- Insulating housing for a live terminal bar (250 V DC, 60 A) above an earthed steel plate.
- Datum: the plate, at the middle of the bar.
- Bar: 84 × 10 × 18 mm, on a loose insulating block 20 mm high with the same plan. Nine 7 mm wire holes cross it at 9 mm pitch, 28.5 mm above the plate.
- Each hole has an M5 × 12 screw from above, with a head 8.5 mm wide and 3.3 mm high. It must back out far enough to clear the wire hole but must not get lost.
- Wires enter from both long sides. A screwdriver comes from above, with up to 2 N m.
- Fingers must not reach live metal.
- Plate fixings: M4 at 50.2 mm either side of the middle. The force must not relax as the box warms.
- The next housing stands 113 mm along.
- Flame-retardant; 6,000 a year.

This is a job for injection moulding: an insulating shell with eighteen wire openings, in flame-retardant polycarbonate. A slide cores the wire ways through both walls.

The shell is open below. Bar and screws go in first and the block follows. A ledge 0.3 mm above the bar keeps it from rising. The cavity narrows with its draft to about 84.5 × 10.3 mm there, so the bar cannot turn: 2 N m over 84 mm presses the walls with only 24 N.

The roof's underside is at 48.5 mm. A screw backed out against it has its tip 1.2 mm above the wire hole and is still in its thread. The driver holes are 6.8 mm, too small for the 8.5 mm head or a finger. Walls are about 2.5 to 3.3 mm.

The feet are 4 mm thick, with gussets up to 14 mm. Their holes take steel sleeves, so the screws clamp steel and not plastic. The overall length is 112 mm, 1 mm short of the next housing.

The model, in CadQuery:

```python
"""Bar support."""

from math import radians, tan
import cadquery as cq

STRINGS = 6
DRAFT = 1
BAR_L = 84
BAR_W = 10
BAR_H = 18
WAY_X = [9 * (i - (STRINGS + 2) / 2) for i in range(STRINGS + 3)]
WAY_D = 7
WAY_Z = 8.5
TERMINAL_HEAD = (8.5, 3.3)
SUPPORT_L, SUPPORT_W, SUPPORT_H, SUPPORT_SEAT, SUPPORT_WALL = 91, 17, 51, 20, 2.5
DRIVER_HOLE = 6.8  # it passes a screwdriver, but neither the test finger of IEC 61032 nor the screw
FOOT_X, FOOT_L, FOOT_T, GUSSET_H, SLEEVE_D = (-50.2, 50.2), 112, 4, 14, 6  # steel sleeves take the screws' force


def cones(plane, points, radius, end_radius, height):
    """Equal cones that rise from the points of a workplane."""
    cone = cq.Solid.makeCone(radius, end_radius, height)
    return plane.pushPoints(points).eachpoint(lambda loc: cone.moved(loc), True)


def support_core():
    """The room for seat and bar, and above their ledge the room for the screws' heads."""
    ledge = SUPPORT_SEAT + BAR_H + 0.3
    head_room = (
        cq.Workplane("XY", origin=(0, 0, ledge))
        .placeSketch(cq.Sketch().rect(BAR_L - 1, TERMINAL_HEAD[0] + 0.8).vertices().fillet(1))
        .extrude(SUPPORT_H - SUPPORT_WALL - ledge, taper=DRAFT)
    )
    return (
        cq.Workplane("XY")
        .rect(BAR_L + 1.8, BAR_W + 1.6)
        .extrude(ledge, taper=DRAFT)
        .union(head_room)
        .faces(">Z")
        .edges()
        .fillet(0.6)
    )


def support_ways(reach):
    """The wire ways through both walls, wider toward -y, where the slide draws out."""
    return cones(
        cq.Workplane("XZ", origin=(0, SUPPORT_W / 2, SUPPORT_SEAT + WAY_Z)),
        [(x, 0) for x in WAY_X],
        WAY_D / 2,
        WAY_D / 2 + reach * tan(radians(0.6)),
        reach,
    )


foot_outline = (
    cq.Workplane("XY")
    .placeSketch(cq.Sketch().rect(FOOT_L, SUPPORT_W).vertices().fillet(1.5))
    .extrude(GUSSET_H, taper=DRAFT)
)
gusset_gap = (
    cq.Workplane("XY", origin=(0, 0, GUSSET_H))
    .rect(FOOT_L + 2, SUPPORT_W - 2 * SUPPORT_WALL)
    .extrude(FOOT_T - GUSSET_H, taper=DRAFT)
)
foot = (
    cq.Workplane("XZ")
    .polyline([
        (-FOOT_L / 2, 0),
        (FOOT_L / 2, 0),
        (FOOT_L / 2, FOOT_T),
        (FOOT_L / 2 - 2, FOOT_T),
        (SUPPORT_L / 2 - 1, GUSSET_H),
        (-SUPPORT_L / 2 + 1, GUSSET_H),
        (-FOOT_L / 2 + 2, FOOT_T),
        (-FOOT_L / 2, FOOT_T),
    ])
    .close()
    .extrude(SUPPORT_W, both=True)
    .intersect(foot_outline)
    .cut(gusset_gap)
)
tower = cq.Workplane("XY").rect(SUPPORT_L, SUPPORT_W).extrude(SUPPORT_H, taper=DRAFT)

sleeve_holes = cones(
    cq.Workplane("XY"), [(x, 0) for x in FOOT_X], SLEEVE_D / 2 + 0.05, SLEEVE_D / 2 + 0.1, FOOT_T
)
driver_holes = cones(
    cq.Workplane("XY", origin=(0, 0, SUPPORT_H - SUPPORT_WALL)),
    [(x, 0) for x in WAY_X],
    DRIVER_HOLE / 2 - 0.1,
    DRIVER_HOLE / 2,
    SUPPORT_WALL,
)

support = (
    foot.union(tower)
    .faces(">Z")
    .edges()
    .fillet(1)
    .cut(support_core())
    .cut(sleeve_holes)
    .cut(driver_holes)
    .cut(support_ways(SUPPORT_W))
)

result = support
```
